Between a cast fork cheek and the elbow reducer inside the fork, this piece carries 430 Nm at peak, and it must go in from outside. Heights are from the cheek's outer seat. The cheek is 16 mm thick, with a 100 mm bore, ten M6 threads on a 114 circle from 0° and a 6 mm dowel hole at (0, 57). The reducer's output face lies 18 mm inward: 94 mm across, nine M8 threads on a 78 circle from 90°, a 6 mm clocking hole at (0, −39), and its case begins 6 mm further in. A bearing housing also sits here, with a 44 mm spigot and a 60 mm flange whose back must lie 1 mm inward, held by four M4 screws on a 52 circle from 45°. A pulley turns from 18 mm outward. 100 a year.

Everything that must run true here is round and on one axis, so the hub is turned, then drilled. The screws carry 430 / 0.057 / 10 = 754 N each at the cheek and 430 / 0.039 / 9 = 1.2 kN each at the reducer, by friction.

A 128 × 8 mm flange lies on the seat, and a 99.92 mm body passes the cheek. Its end has a 94 mm register, 3 mm deep, that fits over the reducer's output and stops 3 mm short of the case. The wall round that register is only 3 mm, one reason for 7075.

The M8 heads are sunk 8.5 mm, clear of the pulley. A 44 mm bore with a shallow recess takes the bearing housing. The register already centres the reducer, so the clocking hole has a counterbore for the collar of a diamond pin, which sets only the angle.

The part in FreeCAD (millimetres):

```python
"""Elbow hub.

Z points outward, and z = 0 is the flange's outer face, 8 mm outward of the cheek's seat. SEAT and the reducer's face are measured from the middle of the fork.
"""

import math
import FreeCAD as App
import Part
from FreeCAD import Vector

PITCH = {3: 0.5, 4: 0.7, 5: 0.8, 6: 1, 8: 1.25, 10: 1.5, 12: 1.75}
TAP_DRILL = {3: 2.5, 4: 3.3, 5: 4.2, 6: 5, 8: 6.8, 10: 8.5, 12: 10.2}
CLEARANCE = {3: 3.4, 4: 4.5, 5: 5.5, 6: 6.6, 8: 9, 10: 11, 12: 13.5}
COUNTERBORE = {6: (10.5, 6.5), 8: (14.5, 8.5), 10: (18, 10.5)}
DRILL_POINT, LEAD_IN, SLIP, PRESS = 140, 0.5, 0.04, 0.02  # the piece that keeps a dowel is reamed under size by PRESS
COLLAR_SEAT = (3, 2.2)


def circle(count, diameter, start=0.0):
    """Points on a bolt circle."""
    turns = [math.radians(start + 360 * k / count) for k in range(count)]
    return [(diameter / 2 * math.cos(t), diameter / 2 * math.sin(t)) for t in turns]


PLATE = 25
SEAT = 95
REGISTER = 3
ELBOW_GEAR = dict(face=77, output=94, bolts=circle(9, 78, 90), bolt=8, dowel=(0, -39, 6))
SPIGOT = 44
HOUSING_FLANGE = (60, 5)
HOUSING_HIGH = PLATE - REGISTER
INPUT_SCREWS = circle(4, 52, 45)
HUB_FLANGE, HUB_BODY, HUB_SCREWS, HUB_DOWEL = (128, 8), 100, circle(10, 114), (0, 57, 6)
HUB_FACE, ELBOW_INPUT = SEAT + HUB_FLANGE[1], ELBOW_GEAR["face"] + HOUSING_HIGH


def on(z, points=((0, 0),), side=1):
    """Places on the plane z that look outward (1) or into the fork (-1)."""
    turn = App.Rotation(Vector(1, 0, 0), 0 if side > 0 else 180)
    return [App.Placement(Vector(x, y, z), turn) for x, y in points]


def turned(*profile):
    """A solid of revolution about Z from (diameter, z) corners."""
    corners = [Vector(d / 2, 0, z) for d, z in profile]
    section = Part.Face(Part.makePolygon(corners + corners[:1]))
    return section.revolve(Vector(0, 0, 0), Vector(0, 0, 1), 360)


def point(diameter):
    return diameter / 2 / math.tan(math.radians(DRILL_POINT / 2))


def drill_depth(m, depth):
    """A blind thread is drilled three pitches deeper."""
    return depth + 3 * PITCH[m]


def cut(part, places, *profile):
    """A round hole at each place, from its section below the face."""
    bit = turned((0, 0.2), (profile[0][0], 0.2), *profile)
    return part.cut([bit.transformed(place.toMatrix()) for place in places])


def bored(part, places, diameter, depth):
    """A plain hole with a flat floor, or through."""
    return cut(part, places, (diameter, -depth), (0, -depth))


def tapped(part, places, m, depth):
    core, floor = TAP_DRILL[m], drill_depth(m, depth)
    return cut(part, places, (m, -depth), (core, -depth), (core, -floor), (0, -floor - point(core)))


def counterbored(part, places, m, depth):
    (head, sunk), hole = COUNTERBORE[m], CLEARANCE[m]
    return cut(part, places, (head, -sunk), (hole, -sunk), (hole, -depth), (0, -depth))


def collar_seat(d):
    """Diameter and depth of the counterbore that takes the collar of a diamond pin."""
    return d + COLLAR_SEAT[0], COLLAR_SEAT[1]


HUB_LAND, HUB_SEAT = ELBOW_GEAR["face"] - HUB_FACE, ELBOW_INPUT - HOUSING_FLANGE[1] - HUB_FACE


def hub_bore():
    """The seat of the input housing, from the flange inward."""
    recess = HOUSING_FLANGE[0] + 1
    return [(recess, 0), (recess, HUB_SEAT), (SPIGOT + 2 * LEAD_IN, HUB_SEAT), (SPIGOT, HUB_SEAT - LEAD_IN), (SPIGOT, HUB_LAND)]


def hub_register():
    d, end = ELBOW_GEAR["output"], HUB_LAND - REGISTER
    return [(d + 2 * LEAD_IN, end), (d, end + LEAD_IN), (d, HUB_LAND)]


def hub_outline():
    (flange, thick), body, end = HUB_FLANGE, HUB_BODY - 2 * SLIP, HUB_LAND - REGISTER
    return [(body - 2, end), (body, end + 1), (body, -thick), (flange, -thick)]


flange, thick = HUB_FLANGE
hub = turned(*hub_bore(), *hub_register()[::-1], *hub_outline(), (flange, 0))
hub = counterbored(hub, on(0, ELBOW_GEAR["bolts"]), ELBOW_GEAR["bolt"], -HUB_LAND)
hub = bored(hub, on(0, [ELBOW_GEAR["dowel"][:2]]), ELBOW_GEAR["dowel"][2] - PRESS, -HUB_LAND)
hub = bored(hub, on(HUB_LAND, [ELBOW_GEAR["dowel"][:2]], -1), *collar_seat(ELBOW_GEAR["dowel"][2]))
hub = bored(hub, on(0, HUB_SCREWS), CLEARANCE[6], thick)
hub = bored(hub, on(0, [HUB_DOWEL[:2]]), HUB_DOWEL[2] - PRESS, thick)
hub = tapped(hub, on(HUB_SEAT, INPUT_SCREWS), 4, 11)

result = hub
Part.show(result)
```
